- The patient-side half of the box round a left armrest. It hides a steel beam and cables, and carries no body weight.
- Datum: the beam's underside on its middle line, above the hip's axis; x runs outward, y to the rear.
- Beam: 40 wide, 80 high, leaves at the rear. Two M4 threads in its underside at y −90 and 70.
- A hip bracket, 36 × 60, rises to the beam at the datum.
- The other half meets it at x 30, and its 9 mm lip is bonded inside.
- Cable gland M16 at y 115. Leads pass forward from x 17 outward, above 66.
- Lid: 3 thick, flush with the top at 102, with a 2.9 mm screw at x 0, y −153.
- Room: x from −35, y from −185 to 165, but above 60 only from −178, where the armrest's nose begins; nothing below −62, where the thigh swings.
- Wiped with disinfectant. 40 a year.

Openings on five sides, posts and a ledge would need a mould with slides, which 40 pieces can't pay for. Powder-printed PA12 gives the shape without a tool, and paint closes its surface.

The wall is 3 mm, since the box carries no body weight. Vertical corners are rounded by 24 and the lower edge by 9, because patients brush against them.

Two 17 mm posts rise from the floor to the beam. M4 screws go in from below, deep in counterbores, so the box hangs from the beam and comes off downward once lid and hip bracket are off. The bracket's opening is 39 × 63, 1.5 larger all round. The gland hole is 16.3.

A ledge tied to the side wall carries the lid's screw post, so the lid lies sunk. The rim along the side wall is only 7 wide, so the top edge is rounded by 6: that leaves 1 flat, flush with the lid's top. Rounded by 14, the rim would lie 1.9 below the lid's top and bare the lid's edge to the patient. The other half's designer is asked for the same 6, so that the top edges meet without a step. The edge stops 0.4 short of the seam. The front's lower corner is cut back, and a narrow slit stands in the front wall.

The model, in CadQuery:

```python
"""Left inner tub. x is measured from the product's middle, so the brief's datum lies at x 236; y and z start at the datum."""

import math
import cadquery as cq

LEG_X = 206
EYE_ZS = (12, 48)
BAR_HALF_W = 30
LINK_MID = sum(EYE_ZS) / 2
GLAND_HOLE = 16.3
BEAM_X = LEG_X + LINK_MID
BEAM = (40, 80, 3)
BEAM_LEAD_Y = 115
TUB_SCREW_YS = (-90, 70)
ARM_X = 293
TUB_XS, TUB_YS, TUB_ZS, TUB_CHIN, TUB_WALL = (206, 386), (-178, 157), (-58, 102), (42, 2), 3
TUB_SEAM = 266
TUB_SLIT_X, LID_XS, LID_YS, LID_T = 244, (213, 361), (-164, 143), 3
LID_POST = (236, -153)
CLEAR = {3: 3.4, 4: 4.5, 5: 5.5, 6: 6.6, 8: 9, 10: 11}  # clearance holes


def block(xs, ys, zs):
    return cq.Workplane("XY", origin=(xs[0], ys[0], zs[0])).box(
        xs[1] - xs[0], ys[1] - ys[0], zs[1] - zs[0], centered=False
    )


def rods(points, z, d, length):
    """Upright cylinders that start at z."""
    return cq.Workplane("XY", origin=(0, 0, z)).pushPoints(points).circle(d / 2).extrude(length)


def tub_body(inset):
    (front, rear), (low, high) = (TUB_YS[0] + inset, TUB_YS[1] - inset), (TUB_ZS[0] + inset, TUB_ZS[1] - inset)
    chin = TUB_CHIN[1] + inset / 3
    return (
        cq.Workplane("YZ", origin=(TUB_XS[0] + inset, 0, 0))
        .polyline([(front, high), (front, chin), (front + TUB_CHIN[0] - inset / 2, low), (rear, low), (rear, high)])
        .close()
        .extrude(TUB_XS[1] - TUB_XS[0] - 2 * inset)
        .edges(cq.selectors.NearestToPointSelector((sum(TUB_XS) / 2, front, chin)))
        .fillet(60 - inset)
        .edges()
        .filter(lambda e: e.BoundingBox().zlen > 1)
        .fillet(24 - inset)
        .faces("<Z")
        .edges()
        .fillet(9 - inset)
        .faces(">Z")
        .edges()
        .fillet(6 - inset)  # the rim beside the lid is 7 wide, and stays flush with it
    )


(low, high), half = TUB_ZS, BEAM[0] / 2 + 0.5

tub = tub_body(0).cut(tub_body(TUB_WALL))
tub = tub.cut(block(LID_XS, LID_YS, (high - 12, high)).edges("|Z").fillet(10))

# ledge for the lid, tied to its side wall
x, y = LID_POST
dx, dy = TUB_XS[0] + 7 - x, 8
ledge = (
    cq.Workplane("XY", origin=(x + dx / 2, y + dy / 2, high - 17))
    .slot2D(math.hypot(dx, dy) + 10, 10, math.degrees(math.atan2(dy, dx)))
    .extrude(8)
)
tub = (
    tub.union(ledge)
    .union(rods([LID_POST], high - 17, 9, 17 - LID_T))
    .cut(rods([LID_POST], high - LID_T - 11, 2.3, 11))
)

screws = [(BEAM_X, y) for y in TUB_SCREW_YS]
tub = (
    tub.union(rods(screws, low + 1, 17, -low - 1))
    .cut(rods(screws, low, CLEAR[4], -low))
    .cut(rods(screws, low, 10, -low - 5))
)

# the hip bracket's neck
neck = block((BEAM_X - 19.5, BEAM_X + 19.5), (-BAR_HALF_W - 1.5, BAR_HALF_W + 1.5), (low, low + 5))
tub = tub.cut(neck.edges("|Z").fillet(1))
tub = tub.cut(rods([(BEAM_X, BEAM_LEAD_Y)], low, GLAND_HOLE, 5))

# the side beam
tub = tub.cut(block((BEAM_X - half, BEAM_X + half), (LID_YS[1] - 12, TUB_YS[1]), (-0.5, high)))
# the grip's sleeve and the buttons' leads
tub = tub.cut(block((ARM_X - 40, ARM_X + 54), (TUB_YS[0], LID_YS[0] + 1), (BEAM[1] - 14, high)))

slit = cq.Workplane("XZ", origin=(TUB_SLIT_X, TUB_YS[0], -21)).slot2D(30 + 2.5, 2.5, 90).extrude(-40)
tub = tub.cut(slit)

# The halves meet in a seam; a lip on the outer one is bonded into the inner one.
result = tub.intersect(
    block(
        (TUB_XS[0] - 1, TUB_SEAM - 0.4),
        (TUB_YS[0] - 1, TUB_YS[1] + 1),
        (TUB_ZS[0] - 1, TUB_ZS[1] + 1),
    )
)
```
